Inside a welding robot, a harness has to be tied down on both sides of its moving joints. Design the holder that stands on a flat casting face, on two M4 threads 18 mm apart whose line runs parallel to the harness; the cap heads are 7 mm across and 4 mm high. It holds either one soft bundle of 29 mm, lying over the screws without touching them, or two bundles of 12 and 10 mm kept apart, with ties up to 9 mm wide. The harness tugs with up to 50 N in any direction. Where it holds the single bundle, one side is tight: in one place a casting step 6 mm high stands 15 mm from the screw line, and in another a plastic wall turns past at 15.7 mm, once the tie is closed. The air is warm and slightly greasy, and 8,000 are needed a year.

Two thin bundles that must stay apart suggest an upright with a face on each side, so an angle does the job: 2 mm steel, laser cut, bent once and zinc plated. The foot is 32 mm wide, and the upright's outer face stands 13 mm from the screw line, 2 mm clear of the step and 2.7 mm clear of the moving wall. The tie runs behind the upright: it is threaded above the step, and its strap, about 2 mm thick, clears the wall.

The upright is 40 mm high, with two tie slots of 10 × 4 mm centred 13 and 29 mm above the seat. A tie through both draws the bundle to a height of 21 mm. The underside of a 29 mm bundle is then at 6.5 mm, just above the screw heads, which end at 6 mm.

A pull along the harness lies in the plane of the upright, where it is stiff. Any other pull bends the foot at the screw line, where the two 4.5 mm holes leave 23 × 2 mm. The worst is a slanting one on the 10 mm bundle, whose middle lies 18 mm out and 21 mm up, so 27.7 mm from that line: 50 N × 27.7 mm = 1,385 N mm, and 1,385 N mm / 15.3 mm³ = 91 MPa, which mild steel bears easily.

CAD program (build123d, mm):

```python
"""Cable saddle."""

import math
from collections import namedtuple
from build123d import *

X, Y, Z = Vector(1, 0, 0), Vector(0, 1, 0), Vector(0, 0, 1)
Holes = namedtuple("Holes", "points out d depth kind chamfer", defaults=["drill", 0])  # kind: drill, flat, ream, tap or fine; chamfer: at the mouth
Seat = namedtuple("Seat", "at out face steps core", defaults=[0])  # faced diameter, steps (d, depth, is a fit), cast hole
Rim = namedtuple("Rim", "at out width height radius", defaults=[0, 0])  # the broken edge of a milled face: round, or oblong with a height and a corner radius


def facing(at, out):
    """The plane at a point whose normal is out."""
    across = Y if abs(out.X) > 0.5 else X
    return Plane(Vector(at), x_dir=across - out * across.dot(out), z_dir=out)


def grid(at, out, du, dv):
    """The corners of a rectangle of holes, or a pair if one side is 0."""
    return [facing(at, out).from_local_coords((u, v)) for u in sorted({-du / 2, du / 2}) for v in sorted({-dv / 2, dv / 2})]


SHEET_T = 2
STOCK, LEAD_IN, REAM_STEP = 2.5, 0.5, 0.5  # machining stock on castings; chamfer at the mouth of a seat; what a reamer leaves in a blind hole
EDGE_BREAK = 0.5  # on cut edges that a hand meets
PITCH = {3: 0.5, 4: 0.7, 5: 0.8, 6: 1, 8: 1.25, 10: 1.5, 16: 2}
CLEARANCE = {3: 3.4, 4: 4.5, 5: 5.5, 6: 6.6, 8: 9, 10: 11, 16: 18}
SADDLE_W, SADDLE_FOOT, SADDLE_H, SADDLE_PITCH, TIE_SLOT, TIE_SLOT_Z = 32, 11, 40, 18, (10, 4), (13, 29)


def outline(corners):
    """A face on XY through corners, rounded where they have a radius."""
    points, runs = [Vector(c[0], c[1]) for c in corners], []
    for k, (corner, p) in enumerate(zip(corners, points)):
        if len(corner) < 3:
            runs.append((p,))
            continue
        back, on = (points[k - 1] - p).normalized(), (points[(k + 1) % len(points)] - p).normalized()
        half = math.acos(back.dot(on)) / 2
        reach = corner[2] / math.tan(half)
        runs.append((p + back * reach, p + (back + on).normalized() * (corner[2] / math.sin(half) - corner[2]), p + on * reach))
    edges = []
    for run, following in zip(runs, runs[1:] + runs[:1]):
        edges += [Edge.make_three_point_arc(*run)] if len(run) == 3 else []
        edges.append(Edge.make_line(run[-1], following[0]))
    face = Face(Wire(edges))
    return face if face.normal_at().Z > 0 else -face


def oblong(u, v, width, height, radius=0):
    """The corners of a rectangle about (u, v)."""
    return [(u + a * width / 2, v + b * height / 2, radius)[:3 if radius else 2] for a, b in ((-1, -1), (1, -1), (1, 1), (-1, 1))]


def slab(axis, corners, start, end, edge=0, ends=(0, -1)):
    """An outline in (y, z), (x, z) or (x, y), extruded along X, Y or Z, with the edges of its ends rounded."""
    low, high = sorted((start, end))
    plane = Plane.YZ.offset(low) if axis == X else Plane.XZ.offset(-low) if axis == Y else Plane.XY.offset(low)
    with BuildPart() as part:
        extrude(plane * outline(corners), high - low, dir=axis)
        if edge:
            levels = part.faces().sort_by(Axis((0, 0, 0), axis))
            fillet([e for k in ends for e in levels[k].edges()], edge)
    return part.part


def turned(profile, at=(0, 0, 0), out=Z):
    """A profile in (r, z), revolved about out."""
    with BuildPart() as part:
        revolve(Plane.XZ * outline(profile), Axis.Z)
    return part.part.moved(facing(at, out).location)


def cut(*solids):
    add(list(solids), mode=Mode.SUBTRACT)


def thread_of(holes):
    """Pitch, length of thread and depth of the drilled hole. A fine thread is a plug's, at the mouth of a long hole."""
    return (1, 10, holes.depth) if holes.kind == "fine" else (PITCH[holes.d], holes.depth, holes.depth + 2 * PITCH[holes.d])


def hole_profile(holes):
    r, depth, c = holes.d / 2, holes.depth, holes.chamfer
    mouth = [(0, 1), (r + c, 1), (r + c, 0), (r, -c)] if c else [(0, 1), (r, 1)]
    if holes.kind in ("tap", "fine"):
        pitch, length, depth = thread_of(holes)
        core = r - pitch / 2
        return [*mouth, (r, -length), (core, -length), (core, -depth), (0, -depth - core * math.tan(math.radians(31 if holes.kind == "fine" else 20)))]
    if holes.kind == "ream":
        return [*mouth, (r, -depth), (r - REAM_STEP / 2, -depth), (r - REAM_STEP / 2, -depth - REAM_STEP), (0, -depth - REAM_STEP)]
    return [*mouth, (r, -depth), (0, -depth - r * math.tan(math.radians(20)) * (holes.kind == "drill"))]


def seat_profile(seat):
    profile, top = [(0, STOCK + 1), (seat.face / 2, STOCK + 1), (seat.face / 2, 0)], 0
    for d, depth, _ in seat.steps:
        profile += [(d / 2 + LEAD_IN, 0), (d / 2, -LEAD_IN)] if top == 0 else [(d / 2, -top)]
        profile.append((d / 2, -depth))
        top = depth
    return profile + [(0, -top)]


def rim_face(rim, more=0):
    """The face inside a rim; with more, the section of its chamfer so much further out and down."""
    width = rim.width + 2 * more
    face = outline(oblong(0, 0, width, rim.height + 2 * more, rim.radius + more)) if rim.height else Face(Wire.make_circle(width / 2))
    return facing(rim.at, rim.out).offset(-more).location * face


def rim_chips(rim):
    foot = rim_face(rim, EDGE_BREAK).translate(rim.out * -EDGE_BREAK)
    with BuildPart() as chips:
        extrude(foot, 3 * EDGE_BREAK)
        extrude(foot, 3 * EDGE_BREAK, taper=45, mode=Mode.SUBTRACT)
    return chips.part


def machine(*features, local=Pos(0, 0, 0)):
    """Cuts seats, flats, rims and holes; local is where the piece lies in its link."""
    for f in features:
        if isinstance(f, Holes):
            tools = [turned(hole_profile(f), p, f.out) for p in f.points]
        elif isinstance(f, Seat):
            tools = [turned(seat_profile(f), f.at, f.out)]
        elif isinstance(f, Rim):
            tools = [rim_chips(f)]
        else:
            tools = [facing(f.at, f.out).location * slab(Z, oblong(0, 0, f.length, f.width, 10), 0, STOCK + 1)]
        cut(*(local.inverse() * tool for tool in tools))


back, top = SADDLE_FOOT + SHEET_T, SADDLE_H
with BuildPart() as saddle:
    add(slab(Y, [(-SADDLE_FOOT, 0), (back, 0, 2 * SHEET_T), (back, top), (SADDLE_FOOT, top), (SADDLE_FOOT, SHEET_T, SHEET_T), (-SADDLE_FOOT, SHEET_T)], -SADDLE_W / 2, SADDLE_W / 2))
    machine(Holes(grid((0, 0, SHEET_T), Z, 0, SADDLE_PITCH), Z, CLEARANCE[4], SHEET_T))
    cut(*(slab(X, oblong(0, z, *TIE_SLOT, 1), SADDLE_FOOT, back) for z in TIE_SLOT_Z))

result = saddle.part
```
